This spring sets the span of a bellows gauge. Bellows vary, so its rate must be adjustable in place from 7 to 12 N/mm, with 8.6 as the normal setting.

Its outer ends rest at height zero on two 4 mm pillars, opposite each other, 10 mm from the axis. M1.6 screws and 4 mm feet clamp it there. Its middle is clamped between two 7.6 mm faces and centred on a 5 mm spigot. At rest the middle's underside sits at +0.25. From there it moves forward 1.1 mm and back 0.55 mm in use, and by 1.3 and 0.75 mm to the stops. It must also guide the middle sideways and keep it from turning.

Room: a 24.4 mm bore outside, a plate at +2.75 in front, and behind, a 12 mm bellows that ends 0.9 mm below the middle and moves with it. A 10.4 mm flange, 0.15 mm in front of the middle's front face, moves with it too. 10,000 cycles; 3,000 a year.

A flat spring fits this height and guides the middle without a slideway. Two spiral arms, 2 mm wide on a 6.5 mm radius, each run 106 degrees round the hub and then straight out to the pillars' circle.

Each ends in a curved tail, 4 mm wide, with a 1.8 mm slot. Turning the whole spring under slack screws moves the clamps along the tails and alters the arms' working length. I expect that to cover 6.9 to 13 N/mm, to be measured.

The material is hard 301 strip, 0.6 mm thick. Rate goes with thickness cubed, so 0.5 mm would give only 58% of it, about 5 N/mm at the normal setting.

It is laser cut, since a die does not pay at 3,000 a year, and tumbled to take the edges off. The arms' roots are rounded. Stress is the weak point: I estimate up to 960 MPa at the forward stop, so that needs a test.

The part in build123d (millimetres):

```python
"""Range spring."""

from math import acos, degrees
from build123d import *

BOSS_D = 7.6
LEAF_T = 0.6
LEAF_HOLE = 5.1
ARM_R = 6.5
ARM_W = 2
ARM_ARC = 106
ROOT_D = 4.4
ROOT_ARC = 8
TAIL_START = 4
SLOT_W = 1.8
SLOT_START = 20
SLOT_END = 126
PILLAR_D = 4
SCREW_R = 10
SCREWS = 2
RAMP_ARC = degrees(acos(ARM_R / SCREW_R))


def polar(r, angle):
    return Vector(r, 0).rotate(Axis.Z, angle)


def strip(r, width, first, last, mode=Mode.ADD):
    """A round-ended arc about the axis."""
    SlotArc(Edge.make_three_point_arc(*[polar(r, a) for a in (first, (first + last) / 2, last)]), width, mode=mode)


root, gap = -RAMP_ARC - ARM_ARC, ARM_R - (ARM_W + BOSS_D) / 2
foot, knee = polar(ARM_R, -RAMP_ARC), polar(SCREW_R, 0)
with BuildSketch() as arm:
    with Locations((foot + knee) / 2):
        SlotCenterToCenter((knee - foot).length, ARM_W, rotation=90 - RAMP_ARC)
    strip(SCREW_R, PILLAR_D, TAIL_START, SLOT_END)
    fillet(arm.vertices().sort_by(Axis.Y)[2:4], ARM_W / 2)
    strip(ARM_R, ARM_W, root, -RAMP_ARC)
    with Locations(polar(ARM_R + (ARM_W - ROOT_D) / 2, root)):
        Circle(ROOT_D / 2)
    Circle(BOSS_D / 2)
    fillet(arm.vertices().sort_by_distance((-BOSS_D / 2, 0))[0], ARM_W / 2)
    strip((BOSS_D + gap) / 2, gap, root + ROOT_ARC, -RAMP_ARC, Mode.SUBTRACT)
    strip(SCREW_R, SLOT_W, SLOT_START, SLOT_END, Mode.SUBTRACT)
with BuildPart() as spring:
    with BuildSketch():
        with PolarLocations(0, SCREWS):
            add(arm.sketch)
        Circle(LEAF_HOLE / 2, mode=Mode.SUBTRACT)
    extrude(amount=LEAF_T)

result = spring.part
```
